Needed 1,000 times a year, this part carries the coil of a see-through desk motor: 12 layers of 36 turns in 0.35 mm wire at 0.37 mm pitch, which may reach 80 °C. Measured from the coil's axis on the top of a 1.6 mm board, with y to the rear, the board has 2.1 mm locating holes at (±8.5, 0) and takes the wire ends at 14.5 mm radius, 20° to each side of the y axis; a 50 mm wheel on an axle along x, straight above the coil's axis, turns with its rim 17.4 mm above the board at the lowest, and neighbours leave 13 mm of radius free. A Hall switch, 4.1 x 3 x 1.5 mm, must sit on top with its centre at y = 8, its leads running forward and down into a header of 4.2 x 2.2 x 8.5 mm that stands on the board at y = 3.5.

Thin walls, pegs and a nest in one clear piece call for injection moulding, and polycarbonate stands 80 °C with margin.

The height of 15.9 mm leaves 1.5 mm to the wheel. The switch on top is as high as that gap, but sits where the rim has risen, and clears it by 0.8 mm. Flanges 1.2 mm thick at the hub leave 13.5 mm for 36 turns, which need 13.3 mm. The header's corners reach 5.1 mm from the axis, so the bore is 11 mm. A 13.2 mm hub around it puts the twelfth layer at 21.6 mm, well inside the 25 mm flanges.

Two slides form the winding space, and the flanges have 1° of draft for them. The core forms the bore, with 0.5° of draft, and also the 2 mm pegs and two 1.2 mm slots in the lower flange, which lead the wire ends out toward their holes. The pegs are 1.4 mm long and stay inside the board. On top, a wall 0.6 mm high places the switch on three sides and is open toward its leads.

CAD program (FreeCAD, mm):

```python
"""Bobbin."""

from math import radians, tan

import FreeCAD as App
import Part
from FreeCAD import Vector

PLAY = 0.2  # in the nest's width, for the Hall switch
FLANGE_D, FLANGE_T, BOBBIN_H, BOBBIN_BORE = 25, 1.2, 15.9, 11
FLANGE_ROUND, MOUTH_ROUND = 0.4, 0.6
HUB_D, HUB_ROUND = 13.2, 0.25
BORE_DRAFT, FLANGE_DRAFT = 0.5, 1
PEG_D = 2
PEG_H = 1.4
PEG_X = 8.5
PEGS = [(-PEG_X, 0), (PEG_X, 0)]
NEST_WALL, NEST_H = 1, 0.6  # a low wall places the Hall switch on it
WIRE_SLOT = 1.2  # one in the lower flange for each end of the winding
TAIL_ANGLES = (110, 70)
TAIL_R = 14.5
HALL_W = 4.1
HALL_L = 3
HALL_Y = 8  # behind the coil's axis, which sets the way of turning


def circles(shape, radius):
    """The circular edges of the given radius."""
    return [e for e in shape.Edges
            if isinstance(e.Curve, Part.Circle) and abs(e.Curve.Radius - radius) < 1e-5]


def make_spool():
    """The round part of the bobbin."""
    bore, hub, rim = BOBBIN_BORE / 2, HUB_D / 2, FLANGE_D / 2
    rim_t = FLANGE_T - (rim - hub) * tan(radians(FLANGE_DRAFT))
    section = [(bore + BOBBIN_H * tan(radians(BORE_DRAFT)), 0), (rim, 0), (rim, rim_t), (hub, FLANGE_T),
               (hub, BOBBIN_H - FLANGE_T), (rim, BOBBIN_H - rim_t), (rim, BOBBIN_H), (bore, BOBBIN_H)]
    outline = Part.makePolygon([Vector(x, 0, z) for x, z in section + section[:1]])
    spool = Part.Face(outline).revolve(Vector(0, 0, 0), Vector(0, 0, 1), 360)
    spool = spool.makeFillet(HUB_ROUND, circles(spool, hub))
    rim_edges = [e for e in circles(spool, rim) if e.Curve.Center.z > rim_t / 2]
    spool = spool.makeFillet(FLANGE_ROUND, rim_edges)
    # the bore has this radius only at the top
    return spool.makeFillet(MOUTH_ROUND, circles(spool, bore))


bobbin = make_spool()

slot_h = FLANGE_T + HUB_ROUND
hub_core = Part.makeCylinder(HUB_D / 2, slot_h)
for angle in TAIL_ANGLES:
    wire_slot = Part.makeBox(TAIL_R, WIRE_SLOT, slot_h, Vector(0, -WIRE_SLOT / 2, 0))
    wire_slot = wire_slot.rotated(Vector(0, 0, 0), Vector(0, 0, 1), angle)
    bobbin = bobbin.cut(wire_slot.cut(hub_core))

pegs = [Part.makeCylinder(PEG_D / 2, PEG_H, Vector(x, y, -PEG_H)) for x, y in PEGS]

nest_w = HALL_W + PLAY + 2 * NEST_WALL
nest_y = HALL_Y - HALL_L / 2
nest = Part.makeBox(
    nest_w, HALL_L + NEST_WALL, NEST_H, Vector(-nest_w / 2, nest_y, BOBBIN_H)
).cut(Part.makeBox(HALL_W + PLAY, HALL_L, NEST_H, Vector(-(HALL_W + PLAY) / 2, nest_y, BOBBIN_H)))

result = bobbin.fuse(pegs + [nest])
Part.show(result)
```
